In a small fail-safe brake, one moving piece is pushed by springs against a friction ring and drawn back by a magnet. Design that piece. Zero is the magnet's face; angles share one zero.

- Magnet: inner pole 21 to 29 mm across, outer pole 42 to 53.9 mm. It must pull 80 N across 0.2 mm; about 0.21 mWb flows.
- Springs: four of 20 N, 3.9 mm across, at radius 24 mm, 0° and every 90°.
- Friction ring: 28 to 43 mm across, front face at 2.2 mm; friction 0.35.
- Three fixed posts, 4.5 mm across, at radius 24.5 mm, 15° and every 120°. They may guide the piece and stop it turning.
- Shaft: 17 mm, turning.
- Surrounding wall: 54 mm bore.
- At 310° a plug of 11.5 × 5 mm passes during assembly, between 22.4 and 29.5 mm radius.
- Stroke 0.2 mm; thickness errors go straight into it.
- Dry air, 1,000 a year.

Between magnet and friction ring there are 2.2 mm, and 0.2 mm of that is stroke, so the plate is 2 mm thick. That is also enough for the flux: at the inner pole's edge the section is 2π × 14.5 × 2 = 182 mm², which gives 0.21 mWb / 182 mm² = 1.15 T in mild steel.

The plate is 53 mm across, 0.5 mm clear of the wall, and still covers the springs at 24 mm radius. The 21 mm bore matches the inner pole.

Friction tries to turn it with 80 × 0.35 × 17.75 = 500 N mm, or 7 N on each post. Three slots of 4.75 mm take that load and slide on the posts with 0.125 mm a side. They are open at the rim. A 13 mm notch lets the plug through.

Everything is one flat outline, so it is laser-cut, with no tool to pay for. Both faces are then ground, because the stroke depends on thickness, and the plate is phosphated.

CAD program (CadQuery, mm):

```python
"""Brake armature.

z = 0 is its face toward the magnet, 0.2 mm from the magnet's face while the brake holds; z runs to the rear, toward the friction ring.
"""

import math
import cadquery as cq

LEAD_ANGLE = 310
LEAD_WAY_W = 13
LEAD_WAY_R = 22.4
BRAKE_BORE_D = 21
BRAKE_SCREW_R, BRAKE_SCREW_COUNT, BRAKE_SCREW_ANGLE, SPACER_D = 24.5, 3, 15, 4.5
ARMATURE_D = 53
ARMATURE_T = 2


def on_corner(edge, d):
    """The corners where the slots and the notch meet the circle d."""
    c = edge.Center()
    return abs(math.hypot(c.x, c.y) - d / 2) < 0.01 and abs(c.y) > 0.01


def lead_notch(inner_r, corner, width=LEAD_WAY_W, length=20):
    """The notch that lets the leads pass, open to the outside."""
    return (
        cq.Workplane("XY")
        .box(length, width, ARMATURE_T, centered=(False, True, False))
        .edges("|Z")
        .fillet(corner)
        .translate((inner_r, 0, 0))
        .rotate((0, 0, 0), (0, 0, 1), LEAD_ANGLE)
    )


spacer_slots = (
    cq.Workplane("XY")
    .polarArray(BRAKE_SCREW_R + SPACER_D / 2, BRAKE_SCREW_ANGLE, 360, BRAKE_SCREW_COUNT)
    .slot2D(2 * SPACER_D + 0.25, SPACER_D + 0.25)
    .extrude(ARMATURE_T)
)

armature = (
    cq.Workplane("XY")
    .circle(ARMATURE_D / 2)
    .circle(BRAKE_BORE_D / 2)
    .extrude(ARMATURE_T)
    .cut(spacer_slots)
    .cut(lead_notch(LEAD_WAY_R, 1))
    .edges("|Z")
    .filter(lambda e: on_corner(e, ARMATURE_D))
    .fillet(0.5)
)

result = armature
```
